- Passes torque from a small gear motor to a separator drum below it. Motor and drum sit in different assemblies, which are lowered together blind, so it must engage without tools.
- Measure downward from the motor's face, on the shaft's axis.
- Shaft: 3 mm, 10 mm long, with a flat 1 mm from its centre.
- Screw heads beside the shaft reach down to 3.5 mm.
- Drum: a pocket of 17 × 7 mm in its cap, open at the top, from 6 to 12.5 mm down.
- Torque: 0.15 N m rated, 0.35 N m at a jam; 30 rpm.
- The two axes may be a few tenths of a millimetre apart.
- Dust, up to 60 °C.
- Two pieces a year.

A loose bar in a pocket is the simplest coupling that drops together and forgives a small offset. I saw it from 6 mm square aluminium bar, 16 mm long, which leaves 0.5 mm all round in the pocket. A jam's 0.35 N m then presses on the two ends with about 22 N each if the axes are in line. If they are apart, one end takes it all, 8 mm from the axis: about 44 N. Either is little for aluminium or for the cap.

The bar sits from 4 to 10 mm below the motor's face: 0.5 mm under the screw heads, flush with the shaft's end, and 4 mm deep in the pocket.

A reamed 3 mm hole fits the shaft closely, with a small countersink to start it. One M3 thread, tapped through the bar's length, takes a set screw that bears on the shaft's flat. The screw lies inside the bar, so nothing sticks out to catch the pocket's rim.

The part in CadQuery (millimetres):

```python
"""Drive dog. Its origin is the bar's middle, 7 mm below the motor's face; z points up to the motor."""

import cadquery as cq

M3 = 3
MICRO_SHAFT = 3
DOG_L = 16
DOG_W = 6

result = (
    cq.Workplane("XY")
    .box(DOG_L, DOG_W, DOG_W)
    .faces(">Z")
    .workplane(origin=(0, 0, 0))
    .cskHole(MICRO_SHAFT, MICRO_SHAFT + 2 * 0.3, 90)  # for the motor's 3 mm flatted shaft
    .faces(">X")
    .workplane(origin=(0, 0, 0))
    .hole(M3)
)
```
